A charging socket sits in a printed hood glued to the outside of a delivery robot's 2 mm ABS tail panel, low in one corner. The hood's mouth is 47 mm further outboard than its foot, so a passing trolley or a tug on the plug levers on the thin panel. Five robots a year need a reinforcement on the panel's inner face.

The datum is the centre of the 16 mm hole through which the lead enters. The hood's foot covers 17 mm to each side of it and 13 mm up and down. Inside, the side panel is 20 mm outboard, the deck's top about 11 mm below, and a plywood upright 88 mm inboard. The lead, 4 mm thick, runs straight in through the hole and settles to 6 mm above the deck.

The panel would flex round the edge of the hood's foot, so the reinforcement has to reach well past that edge wherever nothing else backs the panel. I use flat 3 mm ABS, cut with a router; a laser would melt its edges and draw poisonous fumes from it. It takes the panel from 2 to 5 mm where the hood pries on it, and it is the same plastic as the panel, so one adhesive suits both faces.

From the hole's centre it reaches 44 mm inboard and 35 mm up, where there is room. Outboard it stops at 19.5 mm, just short of the side panel, and below at 9.5 mm, above the deck. That is 3.5 mm short of the foot's lower edge, but there the deck's own edge, glued to the panel, backs it.

The lead's opening is a 16 mm slot that runs out through the lower edge. A closed hole would leave a strip of only 1.5 mm under it, which would soon snap; the slot does away with it.

The part in build123d (millimetres):

```python
"""Hood pad.

The origin lies at the middle of the tail panel's lower edge; the centre of the lead's hole is at HOOD_FOOT_AT.
-x points outboard, y up the panel, and z out of the robot: the face at z = 3 is glued to the panel.
"""

from build123d import *

SKIN = 2  # sheet of the body's panels
SHELL_HALF = 216  # middle to a side panel
INSIDE = SHELL_HALF - SKIN
HOOD_FOOT_AT = (-194, 17)
HOOD_PAD, HOOD_PAD_T = (0.5 - INSIDE, -150, 7.5, 52), 3  # edges of the pad inside the tail
CABLE_HOLE = 16


def between(x0, x1, y0, y1):
    """Corners of a rectangle, anticlockwise."""
    (x0, x1), (y0, y1) = sorted((x0, x1)), sorted((y0, y1))
    return [(x0, y0), (x1, y0), (x1, y1), (x0, y1)]


with BuildPart() as pad:  # spreads a knock on the hood over the tail's corner
    with BuildSketch():
        Polygon(*between(*HOOD_PAD), align=None)
        with Locations(Vector(HOOD_FOOT_AT) - (0, CABLE_HOLE / 2)):
            SlotCenterToCenter(CABLE_HOLE, CABLE_HOLE, rotation=90, mode=Mode.SUBTRACT)
    extrude(amount=HOOD_PAD_T)

result = pad.part
```
